Six electric leads leave the open inner end of a drone's arm tube. They need a part there that closes the tube, keeps the leads apart and stops them chafing on its edge.

- Tube bore: 50 mm. The first 35 mm from the end are free.
- Leads, across and up from the tube's axis: four of 6 mm diameter at (±8, −1.5) and (±15, −11.5) mm; two of 3 mm at (±6, 14) mm.
- The leads already run through the tube when the part is fitted, and their far ends are fixed.
- The leads are twisted three turns to store slack. The part is turned with them and must then hold them.
- It must come out again by hand for service.
- Rotor vibration is constant; no other load acts.
- Yearly need: 300.

Since the leads are already in the tube, the part must open to let them in from the side. Foam does that without a hinge or a second piece, and it also damps vibration. I cut the part from closed-cell sheet, 12 mm thick.

The disc is 51 mm across for a 50 mm bore. The slight squeeze is meant to close the tube and resist the twist, yet a hand can still turn it or pull it out.

Each lead has a hole of its own diameter at its given place. From every hole a slit runs straight outward to the rim. The leads are laid in through the slits. These are knife cuts, which take no foam away, so the tube presses them shut; the model draws them 0.02 mm wide only to show where the knife goes. The tube shortens the rim by 3.1 mm, but six slits of 0.6 mm would take up 3.6 mm. Each would stay open by about 0.1 mm at the rim and by more further in, and little squeeze would be left to hold the twist. Even with knife cuts the squeeze is only 2% of the bore, and nothing yet shows that it holds three turns of six leads. One bung must be tried in a tube, with its leads twisted and shaken, and the disc cut wider if it turns back. The slits point away from the centre, so none crosses a neighbour's hole and the middle of the disc stays whole.

The model, in build123d:

```python
"""Harness bung. Grips each lead, which is laid in through a slit before the bung goes into the tube; x across the arm, y up."""

import math
from build123d import *

ARM_D = 55
ARM_R = ARM_D / 2
INNER_WALL = 2.5
DECK = 37  # from the tube's axis down to the hub's floor, on which the leads' terminals stand
BUNG_T, BUNG_GRIP, BUNG_SLIT = 12, 1, 0.02  # closes an arm's root round its leads; the slits are knife cuts without width, drawn as hairlines to show their place
BUS_T = 6
PLUS_R = 71
PLUS_POST = 25
MINUS_POST = 16
PLUS_Z, MINUS_Z = PLUS_POST + BUS_T - DECK, MINUS_POST + BUS_T - DECK
LUG_BARREL = (12, 7)
BRANCH_Y = 8
BRANCH_SPAN = 58
BRANCH_TAB = (12, 1)
BRANCH_X = math.sqrt(PLUS_R**2 - BRANCH_Y**2)
PLUS_LUGS = [(BRANCH_X + BRANCH_SPAN, y) for y in (BRANCH_Y, -BRANCH_Y)]
POWER_WIRE = 6
SIGNAL_WIRE = 3
BUS_LEVEL = 14
PLUS_WAYS = [(y, PLUS_Z + BRANCH_TAB[1] + LUG_BARREL[1] / 2) for _, y in PLUS_LUGS]  # across and up from the tube's axis, where each lead enters its arm
MINUS_WAYS = [(y, MINUS_Z + LUG_BARREL[1] / 2) for y in (15, -15)]
SIGNAL_WAYS = [(y, BUS_LEVEL) for y in (6, -6)]
BUNG_HOLES = [(point, POWER_WIRE) for point in PLUS_WAYS + MINUS_WAYS] + [(point, SIGNAL_WIRE) for point in SIGNAL_WAYS]

with BuildPart() as bung:
    with BuildSketch():
        Circle((ARM_D - 2 * INNER_WALL + BUNG_GRIP) / 2)
        for (y, z), d in BUNG_HOLES:
            with Locations(Location((y, z), math.degrees(math.atan2(z, y)))):
                Circle(d / 2, mode=Mode.SUBTRACT)
                Rectangle(ARM_R, BUNG_SLIT, align=(Align.MIN, Align.CENTER), mode=Mode.SUBTRACT)
    extrude(amount=BUNG_T)

result = bung.part
```
